- This piece closes the front of a small motor, carries its front bearing and mounts it on a housing. Datum: the mounting face, with the motor on the negative side.
- Housing: 94 mm square with 7.5 mm corner cuts, a 70 mm register 3 mm deep, and M5 threads on a 75 mm square.
- Motor tube: 90 mm outside, 84 mm bore, front end at −10.
- Bearing: 10 × 30 × 9 mm, from −14 to −5. A spring pushes it forward; only its outer ring may touch. A 10 mm journal ends at 0 and a 9 mm shaft goes on.
- Four M4 tie screws come from behind at 38.5 mm radius, on the diagonals, and end at −3.8.
- A 3 mm pin at 38.5 mm radius, straight above the shaft, enters the stator and sits 6 mm deep here.
- Loads: 2.2 N m and the weight of a 3.2 kg motor.
- 600 a year.

The shaft must line up with the housing, so pilot, tube spigot and bearing seat are cut about one axis. The piece is 6061, milled to its square outline and then turned.

The flange is 10 mm thick. A 69.96 mm pilot enters the register by 2 mm, and an 83.92 mm spigot enters the tube by 4 mm. The 30 mm bearing seat ends at −5. Behind it a 25 mm relief, 1 mm deep, keeps the inner ring from rubbing.

The tie screws find thread from −14 onward, which gives 10.2 mm of engagement in aluminium. The pin's hole is reamed for a light press and drilled 1.5 mm deeper.

Eight pockets, 4 mm deep, take metal out of the flange's back. They leave 10 mm ribs on the diagonals, where the mounting screws bear. A ring-shaped recess, 6 mm deep, lies round the bearing seat.

The part in CadQuery (millimetres):

```python
"""Front shield."""

import cadquery as cq

LEAD_IN = 0.5
SLIP = 0.04
RUN = 0.08
DOWEL_PRESS = 0.02
MOTOR_D = 90
FLANGE, FLANGE_T, FLANGE_CORNER = 94, 10, 7.5
MOTOR_HOLES, MOTOR_HOLE_D = 75, 6
POCKET_RIM, POCKET_RIB, POCKET_DEPTH, POCKET_R = 2.5, 10, 4, 1.6
PILOT_D, PILOT_H, SHAFT_HOLE = 70, 2, 11
SHIELD_SPIGOT, SHELL_BORE = 4, 84
SHIELD_RECESS = (40, 66, 6)  # inside, outside, depth
TIE_R = 38.5
TIE_HOLE_D = 4
DOWEL_D = 3
DOWEL_SUNK = 6
DOWEL_DRILL = (2.8, 7.5)
MOTOR_BEARING = (10, 30, 9)
SEAT_RELIEF = 25
ROOM_FRONT = -FLANGE_T - SHIELD_SPIGOT

DOWEL_HOLE = (0, TIE_R)


def flange_pockets():
    """Eight pockets between the flange's rim, the shell and the ribs under the screws."""
    return (
        cq.Sketch()
        .rect(FLANGE - 2 * POCKET_RIM, FLANGE - 2 * POCKET_RIM)
        .circle(MOTOR_D / 2 + 0.5, mode="s")
        .rect(2 * FLANGE, POCKET_RIB, angle=45, mode="s")
        .rect(2 * FLANGE, POCKET_RIB, angle=-45, mode="s")
        .vertices()
        .fillet(POCKET_R)
    )


def bore(d, depth, at=(0, 0)):
    """A round tool reaching up from the shield's room side."""
    return cq.Workplane("XY", origin=(*at, ROOM_FRONT)).circle(d / 2).extrude(depth)


def dowel_hole():
    """Reamed as deep as the dowel goes."""
    return bore(DOWEL_D - DOWEL_PRESS, DOWEL_SUNK, DOWEL_HOLE).union(
        bore(DOWEL_DRILL[0], DOWEL_DRILL[1], DOWEL_HOLE)
    )


flange = (
    cq.Workplane("XY")
    .rect(FLANGE, FLANGE)
    .extrude(-FLANGE_T)
    .edges("|Z")
    .chamfer(FLANGE_CORNER)
)
pilot = (
    cq.Workplane("XY")
    .circle((PILOT_D - SLIP) / 2)
    .extrude(PILOT_H)
    .faces(">Z")
    .edges()
    .chamfer(LEAD_IN)
)
spigot = (
    cq.Workplane("XY", origin=(0, 0, ROOM_FRONT))
    .circle((SHELL_BORE - RUN) / 2)
    .extrude(SHIELD_SPIGOT)
    .faces("<Z")
    .edges()
    .chamfer(LEAD_IN)
)
recess = (
    cq.Workplane("XY", origin=(0, 0, ROOM_FRONT))
    .circle(SHIELD_RECESS[1] / 2)
    .circle(SHIELD_RECESS[0] / 2)
    .extrude(SHIELD_RECESS[2])
)
pockets = (
    cq.Workplane("XY", origin=(0, 0, -FLANGE_T))
    .placeSketch(flange_pockets())
    .extrude(POCKET_DEPTH)
)
motor_holes = (
    cq.Workplane("XY")
    .rarray(MOTOR_HOLES, MOTOR_HOLES, 2, 2)
    .circle(MOTOR_HOLE_D / 2)
    .extrude(-FLANGE_T)
)
tie_holes = (
    cq.Workplane("XY")
    .polarArray(TIE_R, 45, 360, 4)
    .circle(TIE_HOLE_D / 2)
    .extrude(ROOM_FRONT)
)

result = (
    flange.union(pilot)
    .union(spigot)
    .cut(recess)
    .cut(bore(MOTOR_BEARING[1], MOTOR_BEARING[2]))
    .faces("<Z")
    .edges(cq.selectors.RadiusNthSelector(0))
    .chamfer(LEAD_IN)
    .cut(bore(SEAT_RELIEF, MOTOR_BEARING[2] + 1))
    .cut(bore(SHAFT_HOLE, PILOT_H - ROOM_FRONT))
    .cut(pockets)
    .cut(motor_holes)
    .cut(tie_holes)
    .cut(dowel_hole())
)
```
